- The bar lies inside a sheet-steel foot rail of a bench vacuum pump and clamps the rail's thin web up against the pump's case. Two rails per pump, so 2,000 bars a year.
- The rail is a channel open downward, 200 mm long and open at both ends. Its web is 1.5 mm thick. Inside, the web has 16 mm of flat width between the bends, and its underside is 7.5 mm above the bench.
- Two M5 screws come up through bar and web into the case, on the rail's middle line, 31 and 55 mm from its front end. Their heads must stay clear of the bench.
- The case's seat ends 63 mm from the rail's front end. Setting the pump down askew can put its whole weight, 78 N, upward on the rail's rear tip, which levers its front away from the case.
- Oil drips, damp, 10 to 40 °C.

A countersunk M5 head cannot sink into a 1.5 mm web, and a 5 mm high cap head would leave less than 2.5 mm for the bar. The bar therefore takes the countersinks itself.

It is S235 flat, 15 × 5 mm, sawn to 200 mm, drilled and painted. The 15 mm width lies flat on the web with 0.5 mm to spare at each bend. The 5 mm thickness holds a 90° countersink, 11.2 mm across and 2.85 mm deep, and leaves 2.15 mm of plain hole above it. The lower face, with the heads flush in it, stays 2.5 mm above the bench.

When the rail's tip is pushed up, the rail pivots on the seat's rear edge. If the front screw alone resists, it pulls 78 N × 137 mm / 32 mm = 334 N. The bar spreads that pull over the web.

The 5.5 mm holes are 31 and 55 mm from one end, on the middle line, so both rails take the same bar.

The model, in build123d:

```python
"""Foot bar, drawn upside down: the countersunk face, which looks down at the bench, is at z = 0.

The origin is at the middle of the bar's length; the front end is at y = -100."""

from build123d import *

DOWN = (Align.CENTER, Align.CENTER, Align.MAX)
CLEAR = {3: 3.4, 4: 4.5, 5: 5.5, 8: 9}
RAIL_L = 200
BAR_W, BAR_T, FOOT_SCREW_Y, COUNTERSINK_D = 15, 5, (31, 55), 11.2
RAIL_HOLES = [(0, y - RAIL_L / 2) for y in FOOT_SCREW_Y]

with BuildPart() as bar:
    Box(BAR_W, RAIL_L, BAR_T, align=DOWN)
    with Locations(*RAIL_HOLES):
        CounterSinkHole(CLEAR[5] / 2, COUNTERSINK_D / 2, counter_sink_angle=90)

result = bar.part
```
